A robot looks through its two eyes with a colour camera and a thermal camera. Their pictures are laid over each other, so both must point the same way. This bracket holds them behind the face.

Datum: midway between the eyes, on the face's front; u across, v up. The eyes are at u ±50. Four bosses with M3 inserts end 16 mm behind the front, at u ±24, v ±11.

Each camera is a 32 mm square board with holes for M2 screws on a 28 mm square and 4 mm spacers on its front. A 17 mm square lens body stands in the middle, and the lens ends 17 mm in front of the board. The boards' fronts should be 22 mm behind the face. Cameras weigh 16 g at most and are fitted from behind.

Other bosses begin at u ±73.5; keep within v ±20. The bracket nods with the head, so its weight counts. 100 a year.

Two cameras that must look the same way belong on one flat plate. Between the bosses at 16 mm and the spacers' ends at 18 mm there are just 2 mm, so it is 2 mm aluminium sheet, laser cut and left unbent, as a bend would only add error.

The plate is 138 × 36 mm. That leaves 4 mm of metal beyond the camera holes at the ends, 3 mm above and below them, and 4.5 mm to the bosses at each end. The lens bodies pass through 20 mm square openings with 1.5 mm a side.

The camera holes are tapped M2. In 2 mm of sheet that is five turns, enough for 16 g, and no nuts have to be held in front of the plate. They are drilled and tapped in a jig, so both boards sit square to each other. The four fixing holes are 3.4 mm, as the inserts' places in the face may stray a little.

A 28 × 20 mm window in the middle takes out 3 g that the head would otherwise carry.

CAD program (FreeCAD, mm):

```python
"""Camera bracket. The origin lies 86 mm below the point midway between the eyes: x = u, y = v + 86.
z = 0 is the sheet's back, 18 mm behind the face's front; z points forward."""

import FreeCAD as App
import Part
from FreeCAD import Vector

SHEET = 2
M2 = 2
CLEAR_M3 = 3.4
CORNER_R = 3
EYES = [(-50, 86), (50, 86)]
BRACKET = (138, 36)
BRACKET_SCREWS = (48, 22)
BRACKET_WINDOW = (28, 20)
CAMERA_HOLES = 28
CAMERA_CUT = 20


def grid(size, centre=(0, 0)):
    return [(centre[0] + sx * size[0] / 2, centre[1] + sy * size[1] / 2) for sy in (-1, 1) for sx in (-1, 1)]


def rounded_plate(size, radius, centre):
    corner = Vector(centre[0] - size[0] / 2, centre[1] - size[1] / 2, 0)
    plate = Part.makeBox(size[0], size[1], SHEET, corner)
    uprights = [e for e in plate.Edges if e.BoundBox.ZLength > SHEET / 2]
    return plate.makeFillet(radius, uprights)


EYE_LINE = (0, EYES[0][1])
CAMERA_SCREWS = [spot for eye in EYES for spot in grid((CAMERA_HOLES, CAMERA_HOLES), eye)]

bracket = rounded_plate(BRACKET, CORNER_R, EYE_LINE)
cuts = [rounded_plate(BRACKET_WINDOW, CORNER_R, EYE_LINE)]
for eye in EYES:
    cuts.append(rounded_plate((CAMERA_CUT, CAMERA_CUT), 2, eye))
for spots, d in ((grid(BRACKET_SCREWS, EYE_LINE), CLEAR_M3), (CAMERA_SCREWS, M2)):
    for x, y in spots:
        cuts.append(Part.makeCylinder(d / 2, SHEET, Vector(x, y, 0)))

result = bracket.cut(cuts)
Part.show(result)
```
